We need the lower housing for a router's upright ball screw. It guides the screw sideways and also serves as the slide's bottom stop.

Datum: the screw's axis and the housing's top face. It mounts on a channel floor 27 mm behind the axis; the channel is 76 mm wide and the floor 16 mm thick. The slide passes 27 mm in front. The 25 mm thread ends 5 mm below the top face. From there a 17 mm journal carries a 6003 bearing (35 × 10 mm) and a circlip, and ends 19 mm down. The screw grows with heat, and its thrust is taken at the other end.

A buffer ring, 26 × 38 mm, rests on the top. The nut can press on it with 2.9 kN, and none of that may pass through the balls. Sixty a year.

Stop force and bearing must be kept apart, so the bearing goes in from below, under a lip. The block is milled from 6061-T6 bar, 70 × 52 × 25 mm, which leaves 2 mm to the passing slide.

The 35 mm seat is 22 mm deep and leaves a lip 3 mm thick with a 28 mm bore, through which the thread passes freely. The bearing sits 2 mm below the lip and can slide as the screw grows. The buffer ring rests on the lip and the metal round it: 2,900 / (π × 35 × 3) = 9 MPa in shear.

Two M6 screws, 26 mm either side, pass through from the front with sunk heads. At about 9 kN each they hold 2 × 9 × 0.15 = 2.7 kN by friction. A hard stop may therefore shift the block 0.3 mm onto their shanks, which the floating bearing allows.

The part in CadQuery (millimetres):

```python
"""Foot block. The screw's lower bearing goes in from below, and floats clear of the lip."""

import cadquery as cq

BEARING = (17, 35, 10)  # 6003
SCREW_BACK = 27
BLOCK_W = 70
BLOCK_D = 52
FOOT_BLOCK_H = 25
FOOT_BLOCK_SCREW = 26
FOOT_LIP = 3
FOOT_LIP_BORE = 28
CLEAR = {4: 4.5, 5: 5.5, 6: 6.6, 8: 9, 12: 13.5, 16: 17.5}
SINK = {4: 8, 5: 10, 6: 11, 8: 14}
SIDES = (1, -1)  # right, left
LEAD = 0.5

PLATE_SINK = 12
BLOCK_FRONT = SCREW_BACK - BLOCK_D  # the block's face toward the slide
FOOT_BLOCK_PLACES = [(s * FOOT_BLOCK_SCREW, 0) for s in SIDES]

housing = (
    cq.Workplane("XY", origin=(0, BLOCK_FRONT, -FOOT_BLOCK_H))
    .box(BLOCK_W, BLOCK_D, FOOT_BLOCK_H, centered=(True, False, False))
    # A bore with its lead-in.
    .faces("<Z")
    .workplane(origin=(0, 0, 0))
    .cboreHole(FOOT_LIP_BORE, BEARING[1], FOOT_BLOCK_H - FOOT_LIP)
    .faces("<Z")
    .edges("%CIRCLE")
    .chamfer(LEAD)
    .faces("<Y")
    .workplane(origin=(0, 0, -FOOT_BLOCK_H / 2))
    .pushPoints(FOOT_BLOCK_PLACES)
    .cboreHole(CLEAR[6], SINK[6], PLATE_SINK)
)

result = housing
```
